- Where the lead leaves a servo's case, this seals the opening, takes tugs and keeps the lead from kinking.
- Datum: the lead's axis at the wall's outer face; x inward, z up.
- Lead: round jacket, 3.2 across, ending at x = 3.
- Opening: 5.6 wide, z -2.4 to 2.0, through a wall 1.5 thick at the axis and hollowed inside to a radius of 8.5. A bottom cover closes its lower side and is screwed up against it.
- The cover's seal, a 0.6 mm cord, passes under the boot within a 9.55 mm radius about x = 10. Inside the cord the cover has a locating lip, which stands up to z -1.2, but only to z -1.97 across the opening's width.
- Inside, a circuit board's top lies at z -1.1; the board is 0.8 thick and begins at x = 3.2.
- Outdoor use with vibration, dust and splashes. No tug may reach the solder joints.
- 2,000 a year.

A loose grommet could slide along the lead, so I mould the boot straight onto the jacket. TPE is soft enough to seal and can be injected round the lead lying in the mould.

The neck is 6.1 × 4.9 mm, 0.25 oversize on every side of the opening. Screwing on the cover squeezes it tight, and a step in its underside leaves room for the cover's seal cord.

Behind the wall a flange 8 mm wide overlaps the opening by 1.2 on each side. Its face follows the 8.5 mm radius, so a pull on the lead bears on the wall, not on the solder. Its underside is level with the board's top.

Outside, the boot starts at 7 × 5 mm, covering the edges of the opening except at its two lower corners, which lie 0.08 outside the boot's rounding and are filled by the squeezed neck alone. It tapers over 8.5 mm to 4.6 across. It gets more flexible toward the tip, which spreads the bend.

The model, in CadQuery:

```python
"""Lead boot. Origin: where the lead's axis meets the end wall's outer face."""

import cadquery as cq

LENGTH = 40
COVER_H = 2
OUTPUT_X = -10
SEAL_R = 9.55
SEAL_H = 0.43
BAY_R = 8.5
BOARD_T = 0.8
BOARD_Z = 2.5
LEAD_D, LEAD_Z = 3.2, 4.4
BOOT_L, BOOT_W, BOOT_H, BOOT_TIP_D = 8.5, 7, 5, 4.6
NOTCH_W, NOTCH_H, BOOT_SQUEEZE = 5.6, 4.4, 0.25  # case and cover squeeze the boot's neck by this on every side
BOOT_FLANGE_W, BOOT_FLANGE_H, JACKET_IN = 8, 1, 3  # the boot is moulded onto the jacket, which runs through the wall to the flange's inner face
BOARD_TOP = BOARD_Z + BOARD_T


def boot_body(length, width, height):
    """A taper along -x from a flat oval root at x = 0 to a round tip."""
    root = cq.Sketch().rect(width, height).vertices().fillet(1.4)
    tip = cq.Sketch().rect(BOOT_TIP_D, BOOT_TIP_D).vertices().fillet(BOOT_TIP_D / 2 - 0.3)
    return cq.Workplane("YZ").placeSketch(root, tip.moved(cq.Location((0, 0, -length)))).loft()


foot, output = COVER_H - BOOT_SQUEEZE - LEAD_Z, LENGTH / 2 + OUTPUT_X
neck_w, neck_h, over_lip = NOTCH_W + 2 * BOOT_SQUEEZE, NOTCH_H + 2 * BOOT_SQUEEZE, BOARD_TOP - LEAD_Z
flange_h = foot + neck_h + BOOT_FLANGE_H - over_lip

# neck, stepped for the cover's seal, and the flange that bears inside the wall
neck = cq.Workplane("XY", origin=(0, 0, foot)).box(JACKET_IN, neck_w, neck_h, centered=(False, True, False))
flange = (
    cq.Workplane("XY", origin=(0, 0, over_lip))
    .box(JACKET_IN, BOOT_FLANGE_W, flange_h, centered=(False, True, False))
    .intersect(cq.Workplane("XY", origin=(output, 0, over_lip)).circle(BAY_R).extrude(flange_h))
)
seal = cq.Workplane("XY", origin=(output, 0, foot)).circle(SEAL_R).extrude(SEAL_H + BOOT_SQUEEZE / 2)
lead = cq.Workplane("YZ", origin=(-BOOT_L, 0, 0)).circle(LEAD_D / 2).extrude(BOOT_L + JACKET_IN)

result = neck.union(flange).cut(seal).union(boot_body(BOOT_L, BOOT_W, BOOT_H)).cut(lead)
```
